We need a hold-down for the two batteries of an indoor mobile robot, 5 a year. The batteries stand side by side on a flat metal floor. Take the midpoint between them on that floor as datum, x across both.

- Each case is 166 mm in x, 175 mm in y and 125 mm high, weighs 8.3 kg and is centred at x = ±86. Cases may be 2 mm over size. A foam strip 8 mm thick is pressed into the 6 mm between them.
- Terminals rise 6 mm from the tops, with their nearest edge 63 mm from the x axis.
- Four M5 threads lie at x = ±196, y = ±11, under the same floor level.

Hold the batteries down and keep them from sliding in x. Allow for 28 N sideways on a 10 degree slope, and for their full weight, 163 N, upward when the robot drops off a sill. The cases must not rattle or chafe.

One strap over both cases does it: 5 mm aluminium 5052-H32, 44 mm wide, laser cut and bent four times to an inner radius of 8 mm. Its edges lie 22 mm from the centre line, 41 mm clear of the terminals.

The legs stand 4 mm outside the nominal cases, so oversize ones still fit and stay clear of the bends. That gap also takes foam liners. The top's underside is at 130.5 mm, which presses an 8 mm foam pad to 5.5 mm. The foam takes up the scatter in case height and stops the rattle for as long as it stays pressed.

Taken as a simple beam 351 mm long, the top sees 163 x 0.351/8 = 7.2 N m. Its section modulus is 44 x 5²/6 = 183 mm³, so the stress is 39 MPa, far below the alloy's yield of about 190 MPa.

Stiffness sets the thickness. 3 mm sheet is strong enough, but too springy: the same beam bows by 5 x 163 x 351³/(384 x 70,000 x 99) = 13 mm, and the stiff corners at the legs only bring that down to about 5 mm. The foam is squeezed by 2.5 mm, so at a sill the cases would lift off the floor and knock as they drop back. 5 mm sheet is (5/3)³ = 4.6 times as stiff. It bows by about 1 mm and keeps the foam pressed.

Each foot reaches out to x = 208 and has two 5.5 mm holes over the threads. The screws are M5 x 16, 2 mm longer than for 3 mm sheet. The feet are bent first, then the legs.

The part in CadQuery (millimetres):

```python
"""Battery strap."""

import cadquery as cq

THROAT_R = 12
PANEL_T = 4
BATTERY = (166, 175, 125)
BATTERY_X = 86
BATTERY_PLAY = 4
PAD_PRESSED = 5.5
STRAP_T, STRAP_W, STRAP_END, STRAP_SCREWS = 5, 44, 208, (392, 22)  # stiff enough to keep the foam pressed at a sill
BEND_RADIUS = {3: 4, 5: 8, PANEL_T: THROAT_R}
CLEARANCE = {3: 3.4, 4: 4.5, 5: 5.5, 6: 6.6, 8: 9}

STRAP_INSIDE, STRAP_UNDER = BATTERY_X + BATTERY[0] / 2 + BATTERY_PLAY, BATTERY[2] + PAD_PRESSED
STRAP_OUTSIDE, STRAP_TOP = STRAP_INSIDE + STRAP_T, STRAP_UNDER + STRAP_T

strap = (
    cq.Workplane("XZ")
    .polyline([
        (-STRAP_END, 0),
        (-STRAP_INSIDE, 0),
        (-STRAP_INSIDE, STRAP_UNDER),
        (STRAP_INSIDE, STRAP_UNDER),
        (STRAP_INSIDE, 0),
        (STRAP_END, 0),
        (STRAP_END, STRAP_T),
        (STRAP_OUTSIDE, STRAP_T),
        (STRAP_OUTSIDE, STRAP_TOP),
        (-STRAP_OUTSIDE, STRAP_TOP),
        (-STRAP_OUTSIDE, STRAP_T),
        (-STRAP_END, STRAP_T),
    ])
    .close()
    .extrude(STRAP_W / 2, both=True)
)

# Inner side of the bends, then the outer side
strap = (
    strap.edges("|Y")
    .filter(lambda e: abs(e.Center().x) < STRAP_END - 1 and 1 < e.Center().z < STRAP_TOP - 1)
    .fillet(BEND_RADIUS[STRAP_T])
)
strap = (
    strap.edges("|Y and (<Z or >Z)")
    .filter(lambda e: abs(e.Center().x) < STRAP_END - 1)
    .fillet(BEND_RADIUS[STRAP_T] + STRAP_T)
)

# Screw holes in the feet
screws = cq.Workplane("XY").rarray(*STRAP_SCREWS, 2, 2).circle(CLEARANCE[5] / 2).extrude(STRAP_T)

result = strap.cut(screws)
```
